Behind the sliding bearing of a servo motor, a spring washer pushes the outer ring forward with 50 to 100 N. The washer is hard flat wire, 31.6 mm outside and 25.2 mm inside, and works at a height of 1.5 mm. Between the bearing's rear face and the floor of its 32.02 mm aluminium seat there are 3 mm. The part wanted fills what the washer leaves, keeps it off the soft floor and holds it central. It must stay clear of the bearing's turning inner ring, 18.4 mm across, at about 100 °C. Yearly need: 20,000.

The washer needs half of the 3 mm, so the ring is 1.5 mm thick. Over the face on the floor 100 N comes to only 0.25 MPa. Under the washer's three crests it is more, 33 N each on about 3.2 x 0.8 mm or some 13 MPa, but glass-filled PA6 bears that too when hot, and a moulding brings the centring lip at no extra work.

The ring is 31.8 mm outside, which drops into the seat with 0.11 mm all round. Its lip is 25.1 mm across at its root and stands 1 mm up inside the washer, with 0.05 mm of play on each side, and 0.07 mm at its tip. That leaves 0.5 mm between the lip and the bearing, and it keeps the wire from rubbing on the seat's wall, which is only 0.21 mm from it: ring and washer can shift at most 0.11 + 0.07 = 0.18 mm together. With a ring of 31.7 mm and a lip of 24.9 mm they could shift 0.16 + 0.15 = 0.31 mm, and the wire would rub. The bore of 22.4 mm passes the inner ring by 2 mm. The flat face that lies on the floor is the mould's parting, and the edges above it have a slight draft.

The part in build123d (millimetres):

```python
"""Preload spacer."""

from build123d import *

WAVE_ID = 25.2
SPACER_OD, SPACER_ID, SPACER_T, SPACER_LIP = 31.8, 22.4, 1.5, 1


def rounded_outline(points, plane=Plane.XY):
    """A face through (u, v) or (u, v, corner radius)."""
    with BuildSketch() as outline:
        Polygon(*[p[:2] for p in points], align=None)
        for u, v, radius in (p for p in points if len(p) == 3):
            fillet(outline.vertices().sort_by_distance((u, v, 0))[0], radius)
    return plane * outline.sketch


def half_section(points):
    """A face through (radius, z), to revolve about z."""
    return rounded_outline(points, Plane.XZ)


# close inside the washer, to keep its wire off the seat's wall
lip = WAVE_ID / 2 - 0.05
with BuildPart() as spacer:
    revolve(half_section([(SPACER_ID / 2, 0), (SPACER_OD / 2, 0), (SPACER_OD / 2 - 0.03, SPACER_T), (lip, SPACER_T), (lip - 0.02, SPACER_T + SPACER_LIP),
                          (SPACER_ID / 2 + 0.05, SPACER_T + SPACER_LIP)]), Axis.Z)

result = spacer.part
```
